Through a window in the upright cast wall of a robot's turret, fitters reach the cable harness; the window needs a removable closure that keeps out dust and splashes. From the window's lower left corner, in mm to the right and up, its corners are (0, 0), (140, 0), (96, 60) and (0, 17), and M5 threads in the wall stand at (−12, −8), (151, −8), (100, 73) and (−12, 21), each with a spacer 8 mm across that holds the closure 2 mm off the wall over a soft seal. The robot's arm needs a free circle of 208 mm radius about (320, 162), the turret's deck lies 46 mm below the window, the closure carries only the seal's push, and 300 a year are needed.

A flat plate is enough, since the spacers set its height and nothing else loads it. I cut it by laser from 3 mm mild steel, with no bends and no tooling. That thickness keeps it stiff against the seal, although the two lower screws stand 163 mm apart.

The outline has five sides and follows the window, with at least 15 mm of overlap for the seal all round. Its corners are at (−21, −15), (158, −15), (158, 14), (102, 82) and (−21, 26), rounded to 5 mm. A rectangle round the same screws would run into the arm's sweep at its upper right. The sloping edge there stays 11 mm clear of it.

Four 5.5 mm holes take the M5 screws and rest on the spacers, so tightening cannot crush the seal.

CAD program (CadQuery, mm):

```python
"""Access plate. The window's lower left corner lies at (-70, 438) here; z = 0 is the face that rests on the spacers."""

import cadquery as cq

CLEAR = {3: 3.4, 4: 4.5, 5: 5.5, 6: 6.6, 8: 9, 10: 11, 12: 13.5, 16: 17.5}
HATCH, HATCH_R = [(-91, 423), (88, 423), (88, 452), (32, 520), (-91, 464)], 5
HATCH_T, HATCH_POINTS = 3, [(-82, 430), (81, 430), (30, 511), (-82, 459)]


# A polygon with rounded corners.
plate = cq.Workplane("XY").polyline(HATCH).close().extrude(HATCH_T).edges("|Z").fillet(HATCH_R)

screw_holes = cq.Workplane("XY").pushPoints(HATCH_POINTS).circle(CLEAR[5] / 2).extrude(HATCH_T)

result = plate.cut(screw_holes)
```
